A corrugated hose with a robot's cables bends at the elbow and has to be held where it reaches the forearm. Ten clamps a year.

The forearm offers one M8 thread, 14 deep, in a round cast boss 36 mm across. The boss's face isn't machined, and rises by 0.4 mm from its edge to a crown at the thread. From that screw, the hose's axis must lie 52 mm to one side and 31 mm above the boss's face, parallel to the face and square to the line back to the screw. There it stays outside the sweep of the upper arm.

The hose is 38 mm in diameter. It is gripped by a slit rubber bush, 44 long, which presses into a 46 mm hole. As the elbow moves, the hose pulls along its axis with up to 150 N. You have 90 mm on the hose's side of the screw, 25 on the other, and 70 in height.

The bush wants a round, stiff hole, so the clamp is a closed ring with a foot, milled in one from 6061-T6 plate and anodised. The harness is threaded through before its ends are connected.

The ring is 62 mm high with 8 mm of metal round the 46 bore, and 44 mm long to support the whole bush. Its outer corners are rounded R28, which saves weight and leaves nothing to snag a cable.

The foot is 8 mm thick and carries the single M8 screw. A 150 N pull, 52 mm from the screw, tries to turn the clamp with 7.8 N m. On the crowned boss the foot bears only close round its 9 mm hole, so friction has a lever of little more than 4.5 mm. Under a screw tightened to about 17 kN, and at a coefficient of 0.15, it holds some 11, which is still enough. Because so short a length is clamped, the screw gets thread lock.

The part in build123d (millimetres):

```python
"""Harness clamp. Its bore lies along y, beside its screw."""

import math
from typing import NamedTuple
from build123d import *

PITCH = {3: 0.5, 4: 0.7, 5: 0.8, 6: 1, 8: 1.25, 9.525: 1.5875, 10: 1.5, 12: 1.75, 16: 2, 20: 2.5, 24: 3}
TAP_DRILL = {3: 2.5, 4: 3.3, 5: 4.2, 6: 5, 8: 6.8, 9.525: 8, 10: 8.5, 12: 10.2, 16: 14, 20: 17.5, 24: 21}
CLEAR = {3: 3.4, 4: 4.5, 5: 5.5, 6: 6.6, 8: 9, 9.525: 10.5, 10: 11, 12: 13.5, 16: 17.5, 20: 22, 24: 26}
SINK = {4: 8, 5: 10, 6: 11, 8: 15, 9.525: 16, 10: 18, 12: 20, 16: 26}
SUNK_HEAD = 8.96
LEAD = 0.8  # lead-in chamfer of seats and spigots


class Holes(NamedTuple):
    """A pattern of holes that go down from a plane. kind: drill, countersink, ream or tap (through), socket (reamed) or blind (tapped); sink: counterbore depth; above: metal that the counterbore clears over the plane."""

    plane: Plane
    points: list
    d: float
    depth: float
    kind: str = "drill"
    sink: float = 0
    sink_d: float = 0
    above: float = 0


class Seat(NamedTuple):
    """A round machined face or bore: its floor lies on the plane, and metal is taken from there up to height. cored: the hole that is there already; fit: bored, with a lead-in."""

    plane: Plane
    points: list
    d: float
    height: float
    cored: float = 0
    fit: bool = False


class Flat(NamedTuple):
    """A milled face between two corners."""

    plane: Plane
    low: tuple
    high: tuple
    height: float


def clear(plane, points, m, depth, sink=0, above=0):
    return Holes(plane, points, CLEAR[m], depth, "drill", sink, SINK[m] if sink or above else 0, above)


def up(z):
    return Plane.XY.offset(z)


ORIGIN = [(0, 0)]


def machine(*features):
    """Cuts flats, seats and holes from the part that is being built."""
    for f in features:
        if isinstance(f, Flat):
            with Locations(f.plane * Pos(*f.low)):
                Box(f.high[0] - f.low[0], f.high[1] - f.low[1], f.height, align=Align.MIN, mode=Mode.SUBTRACT)
            continue
        r = f.d / 2
        if isinstance(f, Seat):
            outline = [(0, f.height), (0, 0), (r, 0), *([(r, f.height - LEAD), (r + LEAD, f.height)] if f.fit else [(r, f.height)])]
        else:
            pilot, foot = (TAP_DRILL[f.d] / 2, f.depth + 3 * PITCH[f.d]) if f.kind == "blind" else (r - 0.15, f.depth + 0.5)
            floor = [(0, -foot - 0.6 * pilot * (f.kind == "socket")), (pilot, -foot), (pilot, -f.depth)] if f.kind in ("blind", "socket") else [(0, -f.depth)]
            mouth = [(r, -f.sink), (f.sink_d / 2, -f.sink), (f.sink_d / 2, f.above)] if f.sink_d else [(r, r - SUNK_HEAD / 2), (SUNK_HEAD / 2, 0)] if f.kind == "countersink" else [(r, 0)]
            outline = [*floor, (r, -f.depth), *mouth, (0, f.above)]
        cutter = Solid.revolve(lathe(outline), 360, Axis.Z)
        add([cutter.moved(f.plane.location * Pos(x, y)) for x, y in f.points], mode=Mode.SUBTRACT)


def outline(points, plane=Plane.XY):
    """A face through points (x, y) or (x, y, corner radius)."""
    face = Face(Wire.make_polygon([p[:2] for p in points]))
    face = face if face.normal_at().Z > 0 else -face
    for x, y, radius in (p for p in points if len(p) > 2 and p[2]):
        face = face.fillet_2d(radius, [min(face.vertices(), key=lambda v: math.hypot(v.X - x, v.Y - y))])
    return face.moved(plane.location)


def lathe(points):
    """The half section (r, z) of a round piece."""
    return outline(points, Plane.XZ)


def rectangle(x0, y0, x1, y1, radius=0):
    return [(x0, y0, radius), (x1, y0, radius), (x1, y1, radius), (x0, y1, radius)]


def rod(d, z0, z1, at=ORIGIN, bore=0, plane=Plane.XY, mode=Mode.ADD):
    """A cylinder or sleeve from z0 to z1 at each point."""
    body = Solid.revolve(lathe(rectangle(bore / 2, min(z0, z1), d / 2, max(z0, z1))), 360, Axis.Z)
    add([body.moved(plane.location * Pos(x, y)) for x, y in at], mode=mode)


CLIP_BORE, CLIP_AT, CLIP_T = 46, (-52, 31), 44
CLIP_OUTLINE = [(-83, 0, 28), (18, 0), (18, 8), (-21, 8, 7), (-21, 62, 28), (-83, 62, 28)]
CLIP_HOLE = clear(up(8), ORIGIN, 8, 8)

with BuildPart() as clamp:
    extrude(outline(CLIP_OUTLINE, Plane.XZ), CLIP_T / 2, both=True)
    rod(CLIP_BORE, -CLIP_T, CLIP_T, [CLIP_AT], plane=Plane.XZ, mode=Mode.SUBTRACT)
    machine(CLIP_HOLE)

result = clamp.part
```
